This is the plate on which a robot's gripper is mounted. Measured from the last reducer's output face, the tool face must lie at 28 mm and follow ISO 9409-1-100-6-M8: six M8 threads on a 100 circle, a 63 H7 pilot, an 8 mm dowel hole on the same circle and a 125 h8 spigot, free for 6 mm from the face. The reducer's output is 90 mm across, with ten M8 threads on a 46 circle, a 5 mm dowel at radius 37 and a grease plug in its middle that must stay within reach. Screw heads on the reducer's fixed case come up to 5 mm behind the output face. A zeroing block, 30 wide and 20 long, is seated on the side, 58 mm from the axis, with two M4 screws 18 apart. Seen from the tool, the block sits at 12 o'clock, the tool's dowel hole at 3 and the reducer's dowel at 9, in line with one of the reducer's threads. Twist reaches 610 N m and bending 1,020 N m; 300 a year, damp cleaning.

It is a disc with faces on both sides of one axis, so it is turned from C45 bar and then drilled. Steel keeps the tool's threads sound through many gripper changes. It is left bare, so damp cleaning calls for a film of oil.

At the back a 90 mm recess, 4 mm deep, centres it on the reducer's output and still clears the screw heads by 1 mm. The web is 12 mm thick. The ten screws, of class 12.9 and fully tightened, hold by friction: 10 × 29 kN × 0.15 × 23 mm = 1,000 N m, against 610. Class 8.8, at 17 kN each, would hold only 590.

Their heads lie inside the 63 mm pilot, which is 16 mm deep. That leaves 8 mm above the heads for the gripper's own spigot. A 20 mm hole in the middle gives access to the grease plug.

A slot 30.04 mm wide is milled in the side, 4.5 mm deep, so the zeroing block cannot turn on its screws. The block ends 6 mm behind the tool face, which keeps the spigot free but for the slot itself, which runs out through the face.

The part in OpenSCAD (millimetres):

```openscad
// Tool flange. z = 0 is the wrist centre, 140 behind the reducer's output face; z points toward the tool.

$fn = 96;
eps = 0.01;

FLANGE_REACH = 168;  // wrist centre to the tool face
STOCK = 3;  // a facing or a sunk seat is cut clear to twice this above its plane
SLIP = 0.04;  // a turned pilot is so much under its bore
PITCH = [[4, 0.7], [8, 1.25]];
CLEARANCE = 9;  // for M8
DRILL_POINT = 140;

// The reducer's output carrier
CARRIER = 90;
CARRIER_HOLES = 10;
CARRIER_HOLE_CIRCLE = 46;
CARRIER_DOWEL = [-37, 0];
DOWEL = 5;

// ISO 9409-1-100-6-M8
TOOL_HOLES = 6;
TOOL_HOLE_CIRCLE = 100;
TOOL_PILOT = 63;
TOOL_SPIGOT = 125;
TOOL_DOWEL = [50, 0];

ZERO_BLOCK = [30, 20, 12];
ZERO_BLOCK_SEAT = 58;
ZERO_BLOCK_SCREWS = [9, -9];

SNOUT = 112;
CARRIER_6_FACE = SNOUT + 28;
FLANGE_FLOOR = FLANGE_REACH - 16;
FLANGE_START = CARRIER_6_FACE - 4;
FLANGE_BORE = 20;
EDGE = 0.8;  // chamfer of every standing corner

function tap_drill(size) = round(10 * (size - lookup(size, PITCH) + 0.01)) / 10;

// A blind hole down from z = 0, drilled past its thread or its reamed length.
module blind_hole(size, depth, drill, drill_depth) {
    rotate_extrude()
        polygon([
            [0, eps],
            [size / 2, eps],
            [size / 2, -depth],
            [drill / 2, -depth],
            [drill / 2, -drill_depth],
            [0, -drill_depth - drill / 2 / tan(DRILL_POINT / 2)]
        ]);
}

module tapped(size, depth) {
    blind_hole(size, depth, tap_drill(size), depth + 3 * lookup(size, PITCH));
}

module reamed(size, depth) {
    blind_hole(size, depth, size - 0.2, depth + 3);
}

// The solid of the turned piece.
module lathe_work() {
    outside = (TOOL_SPIGOT - SLIP) / 2;
    carrier = CARRIER / 2;
    bore = FLANGE_BORE / 2;
    pilot = TOOL_PILOT / 2;
    rotate_extrude($fn = 288)
        polygon([
            [outside - EDGE, FLANGE_START],
            [outside, FLANGE_START + EDGE],
            [outside, FLANGE_REACH - EDGE],
            [outside - EDGE, FLANGE_REACH],
            [pilot + EDGE, FLANGE_REACH],
            [pilot, FLANGE_REACH - EDGE],
            [pilot, FLANGE_FLOOR],
            [bore + EDGE, FLANGE_FLOOR],
            [bore, FLANGE_FLOOR - EDGE],
            [bore, CARRIER_6_FACE + EDGE],
            [bore + EDGE, CARRIER_6_FACE],
            [carrier, CARRIER_6_FACE],
            [carrier, FLANGE_START + EDGE],
            [carrier + EDGE, FLANGE_START]
        ]);
}

module tool_flange_holes() {
    for (k = [0 : TOOL_HOLES - 1])
        rotate([0, 0, 30 + 360 * k / TOOL_HOLES])
            translate([TOOL_HOLE_CIRCLE / 2, 0, FLANGE_REACH])
                tapped(8, 16);

    translate([TOOL_DOWEL[0], TOOL_DOWEL[1], FLANGE_REACH])
        reamed(8, 10);

    for (k = [0 : CARRIER_HOLES - 1])
        rotate([0, 0, 360 * k / CARRIER_HOLES])
            translate([CARRIER_HOLE_CIRCLE / 2, 0, CARRIER_6_FACE - eps])
                cylinder(d = CLEARANCE, h = FLANGE_FLOOR - CARRIER_6_FACE + 2 * eps);
}

module tool_flange_side() {
    slot = ZERO_BLOCK[0] + SLIP;
    translate([-slot / 2, ZERO_BLOCK_SEAT, FLANGE_START - STOCK])
        cube([slot, 2 * STOCK, FLANGE_REACH - FLANGE_START + 2 * STOCK]);

    for (x = ZERO_BLOCK_SCREWS)
        translate([x, ZERO_BLOCK_SEAT, FLANGE_FLOOR])
            rotate([-90, 0, 0])
                tapped(4, 10);
}

module tool_flange_dowel() {
    translate([CARRIER_DOWEL[0], CARRIER_DOWEL[1], CARRIER_6_FACE])
        rotate([180, 0, 0])
            reamed(DOWEL, DOWEL + 2);
}

difference() {
    lathe_work();
    tool_flange_holes();
    tool_flange_side();
    tool_flange_dowel();
}
```
